This part closes a small toy gearbox and carries a circuit board above it.

Datum: crank gear's axis, z = 0 on the case's rim, z up.
- Case: 34.4 x 32.6 mm outside, centred on (6, 5), 1.5 mm walls, drafted to 1.41 mm at the rim, where the opening is 31.57 x 29.77 mm. Screws of 2 mm at (6 ± 14.6, 5 ± 13.7).
- Gear pins, 1.5 mm, end at z = 2.1: (0, 0), (10.2, 0), (11.97, 10.05). The first puts up to 11 N sideways on its bearing.
- The second and third gears' upper faces lie at z = -3.65 and -1.3. They must not climb more than about 0.2 mm.
- A Hall sensor, 3 x 4 mm, hangs from the board to z = -3.3 at (0, -5.6); its leads stand 3.2 mm to +x.
- Board: underside at z = 7.8, two 2 x 6 mm screws at (-6.5, 5) and (18.5, 5). Plugs are pushed in along its edges, near y = -6 and 20.
- Fibres must stay out of the pins' bearings.

Yearly need: 50,000.

Three pins need their upper bearings in line with the case, and a board needs a firm base. One ABS moulding, 1.5 mm thick and parted at its underside, does both.

Four tongues, 0.9 mm deep, fit inside the case's walls with about 0.08 mm of play on each side and locate the lid; the screws only clamp it. The pins run in blind 1.65 mm bores under closed caps. The loaded one sees about 11 N / (1.5 x 1.65 mm) = 4.4 MPa.

A 2 mm peg beside the second and the third gear's pin ends 0.15 mm over its gear. It keeps the gear down and touches it close to the axis, where rubbing costs little torque.

A tapered window lets the sensor and its leads through as the board is lowered.

Two posts rise to z = 7.8 for the board's screws. Two ribs, 10 mm long, stand at the same height near the board's edges, so that pushing in a plug bends the board less.

The part in FreeCAD (millimetres):

```python
"""Gear lid, in the toy's coordinates: the crank gear's axis stands at (0, -8) and the case's rim at z = 39.2, z up."""

import math
import FreeCAD as App
import Part
from FreeCAD import Vector

DRAFT, RIB_DRAFT = 1, 0.6
PILOT_D = 1.6
CLEAR_D = 2.3
BOSS_D = 4.8
WAG_Y = -15
CRANK_DISTANCE = 7
MODULE = 0.4
PINION_TEETH = 9
WHEEL_TEETH = 42
CENTRES = MODULE * (PINION_TEETH + WHEEL_TEETH) / 2
TRAIN_ANGLES = (0, 80, 165)  # from the crank gear to each next axis
WHEEL_T = 1.8
GEAR_STEP = 2.35
GEAR_PIN_D = 1.5
GEAR_PIN_L = 12
RUN = 0.15
LEAD_IN = 0.3
CASE_AT, CASE_SIZE, CASE_WALL, SEAT_WALL = (6, -3), (34.4, 32.6), 1.5, 1.2
CASE_Z, LID_Z = 29.5, 39.2
CASE_FLOOR, LID_TOP = CASE_Z + CASE_WALL, LID_Z + CASE_WALL
CASE_SCREWS = [(CASE_AT[0] + x, CASE_AT[1] + y) for x in (-14.6, 14.6) for y in (-13.7, 13.7)]
GEAR_Z, GEAR_PIN_Z = CASE_FLOOR + 0.4, CASE_Z - 0.2  # underside of the crank gear's wheel; each wheel before it lies a step higher
END_FLOAT = 0.15  # of each gear, up and down
MAGNET_R = 5.6
HOME_ANGLE = 270
SENSOR_SIZE = (3, 4, 1.5)
SENSOR_REACH = 3.2
BOARD_AT = (6, -1)
BOARD_Z = 47
BOARD_HOLES = [(-12.5, -2), (12.5, -2)]


def polar(radius, angle):
    return Vector(radius * math.cos(math.radians(angle)), radius * math.sin(math.radians(angle)), 0)


WAG_AT = Vector(0, WAG_Y, 0)
CRANK_AT = WAG_AT + Vector(0, CRANK_DISTANCE, 0)
GEAR_2_AT = CRANK_AT + polar(CENTRES, TRAIN_ANGLES[0])
GEAR_1_AT = GEAR_2_AT + polar(CENTRES, TRAIN_ANGLES[1])
HOME_AT = CRANK_AT + polar(MAGNET_R, HOME_ANGLE)


def post(at, d, tip, root, draft=DRAFT):
    """A round boss or core pin along z, d across at its tip and drafted toward its root."""
    x, y = tuple(at)[:2]
    base, way, height = Vector(x, y, tip), Vector(0, 0, root - tip), abs(root - tip)
    if not draft:
        return Part.makeCylinder(d / 2, height, base, way)
    return Part.makeCone(d / 2, d / 2 + height * math.tan(math.radians(draft)), height, base, way)


def rectangle(x, y, z, grow=0):
    """A level rectangle between two values of x and y, grown on every side."""
    x0, x1 = min(x) - grow, max(x) + grow
    y0, y1 = min(y) - grow, max(y) + grow
    return Part.makePolygon([Vector(x0, y0, z), Vector(x1, y0, z), Vector(x1, y1, z), Vector(x0, y1, z), Vector(x0, y0, z)])


def rib(x, y, tip, root, draft=RIB_DRAFT):
    """A wall or pad along z between two values of x and y at its tip, drafted toward its root."""
    grow = abs(root - tip) * math.tan(math.radians(draft))
    low, high = sorted([(tip, 0), (root, grow)])
    return Part.makeLoft([rectangle(x, y, *low), rectangle(x, y, *high)], True, True)


def lead_in(at, d, mouth, way):
    """The chamfer at the mouth of a hole that runs up (1) or down (-1) from there."""
    return post(at, d, mouth + way * LEAD_IN, mouth, 45)


def span(middle, size):
    return middle - size / 2, middle + size / 2


def board_posts():
    return [(BOARD_AT[0] + x, BOARD_AT[1] + y) for x, y in BOARD_HOLES]


def block(x, y, size, z, height):
    """A straight block centred on x and y, from z up."""
    return Part.makeBox(size[0], size[1], height, Vector(x - size[0] / 2, y - size[1] / 2, z))


pin_top = GEAR_PIN_Z + GEAR_PIN_L + 0.4
lid = block(*CASE_AT, CASE_SIZE, LID_Z, CASE_WALL)
lid = lid.makeFillet(2.6, [e for e in lid.Edges if e.BoundBox.ZLength > CASE_WALL / 2])

tongues = []  # four tongues locate it in the case
for side in (-1, 1):
    dx = side * (CASE_SIZE[0] - 2 * CASE_WALL - 1) / 2
    dy = side * (CASE_SIZE[1] - 2 * CASE_WALL - 1) / 2
    tongues.append(block(CASE_AT[0] + dx, CASE_AT[1], (1, 14), LID_Z - 0.9, 0.9))
    tongues.append(block(CASE_AT[0], CASE_AT[1] + dy, (14, 1), LID_Z - 0.9, 0.9))
lid = lid.fuse(tongues)

for at, step in ((GEAR_1_AT, 2), (GEAR_2_AT, 1)):  # a peg beside each pin keeps its gear down
    lid = lid.fuse(post(at + polar(2.6, TRAIN_ANGLES[1] + 180), 2, GEAR_Z + step * GEAR_STEP + WHEEL_T + END_FLOAT, LID_Z))

window = (HOME_AT.x - SENSOR_SIZE[0] / 2 - 0.5, HOME_AT.x + SENSOR_REACH + 0.7), span(HOME_AT.y, SENSOR_SIZE[1] + 1)
lid = lid.cut(rib(*window, LID_Z, LID_TOP, draft=10))  # for the home sensor

for at in (GEAR_1_AT, GEAR_2_AT, CRANK_AT):
    lid = lid.fuse(post(at, GEAR_PIN_D + 2 * SEAT_WALL, pin_top + 1.1, LID_TOP, 0))
    lid = lid.cut([post(at, GEAR_PIN_D + RUN, pin_top, LID_Z, 0), lead_in(at, GEAR_PIN_D + RUN, LID_Z, 1)])

for at in board_posts():
    lid = lid.fuse(post(at, BOSS_D, BOARD_Z, LID_TOP))
    lid = lid.cut([post(at, PILOT_D, BOARD_Z, LID_Z, 0), lead_in(at, PILOT_D, BOARD_Z, -1)])

for side in (-1, 1):  # rests under the board, near its two rows of sockets
    lid = lid.fuse(rib(span(CASE_AT[0], 10), span(CASE_AT[1] + side * 14, 1), BOARD_Z, LID_TOP))

lid = lid.cut([post(at, CLEAR_D, LID_TOP, LID_Z, 0) for at in CASE_SCREWS])

result = lid.removeSplitter()
Part.show(result)
```
